Five lead batteries stand side by side in a mower's rear box, each 77 mm wide, 181 mm long, 167 mm high and 5.6 kg. They must stay put on 45-degree banks and if the machine rolls over. They stand on a 2 mm tray, which also runs under the holder's feet; its lips, 12 mm above the batteries' base, keep the row from sliding forward or back. Sponge pads, 8 mm thick when free, lie between cases and holder, to take up tolerance. The terminals start 67 mm behind the row's middle. M6 bolts come up through the floor, one at each end of the row, 217 mm from its centre. A shelf for electronics spans the row, with its underside 190 mm above the batteries' base and its legs 254 mm to each side. The holder must come off for battery changes. 300 a year.

One hat-shaped strap across the middle of the row holds all five. It is 4 mm S235 sheet, laser-cut and folded four times to an inner radius of 4 mm. Inside it measures 396 × 172.5 mm, which leaves 5.5 mm beside and above the cases, so the 8 mm pads are squeezed by 2.5 mm and press on every battery.

The strap is 40 mm wide and so stays 47 mm clear of the terminals. Its top lies at 176.5 mm, 13.5 mm below the shelf, and its feet end 228 mm out, inside the shelf's legs.

Each foot has a clinched M6 nut, so the bolts go in from under the floor and no spanner is needed inside. Floor, tray and foot are 8 mm thick together, so a 12 mm bolt would end flush with the 4 mm nut; the box's designer is asked for M6 × 16 here.

Upside down, the batteries weigh 275 N. That is too much for a flat top of 2 mm DC01 as a beam: 275 × 396 / 8 / 26.7 mm³ = 510 MPa, and DC01 yields at 280 at most. It would bow towards the shelf, and the batteries would not stay put. In 4 mm S235 the top sees 275 × 396 / 8 / 106.7 mm³ = 128 MPa, against a yield point of 235. It bows by 5 × 275 × 396³ / (384 × 210,000 × 213.3 mm⁴) = 5 mm, so it stays off the shelf, and the tray's 12 mm lips still hold the row. These sums take the batteries' weight alone; whether the strap also holds against the blows of a roll-over is to be tested. The strap is powder coated, with the nut holes masked.

The model, in OpenSCAD:

```openscad
// Battery strap.

$fn = 96;
eps = 0.01;

STRAP_T = 4;  // S235; 2 mm DC01 would yield under the upturned batteries
STRAP_BEND = 4;
BATTERY = [181, 77, 167];
BATTERIES = 5;
STRAP_W = 40;
STRAP_FOOT = 28;
PAD_GAP = 5.5;
STRAP_HALF = BATTERIES * BATTERY[1] / 2 + PAD_GAP;
STRAP_H = BATTERY[2] + PAD_GAP;
STRAP_BOLT_Y = STRAP_HALF + 19;
CLINCH_HOLE = 8.7;  // M6

// The space under a hat, with the floor that it stands on; r is the inner bend radius.
module under_hat(half, height, foot, t, r) {
    margin = 5 * (r + t);
    offset(r = r) offset(delta = -r)
        offset(r = -(r + t)) offset(delta = r + t)
            union() {
                translate([-half, -margin])
                    square([2 * half, height + margin]);
                translate([-foot - margin, -margin])
                    square([2 * (foot + margin), margin]);
            }
}

// Section of a hat that stands on y = 0; half and height are taken inside.
module hat(half, height, foot, t, r) {
    intersection() {
        difference() {
            offset(r = t) under_hat(half, height, foot, t, r);
            under_hat(half, height, foot, t, r);
        }
        translate([-foot, -1])
            square([2 * foot, height + t + 2]);
    }
}

module strap() {
    difference() {
        rotate([90, 0, 90])
            linear_extrude(STRAP_W, center = true)
                hat(STRAP_HALF, STRAP_H, STRAP_HALF + STRAP_FOOT + 2, STRAP_T, STRAP_BEND);
        for (y = [-STRAP_BOLT_Y, STRAP_BOLT_Y])
            translate([0, y, -eps])
                cylinder(d = CLINCH_HOLE, h = STRAP_T + 2 * eps);
    }
}

strap();
```
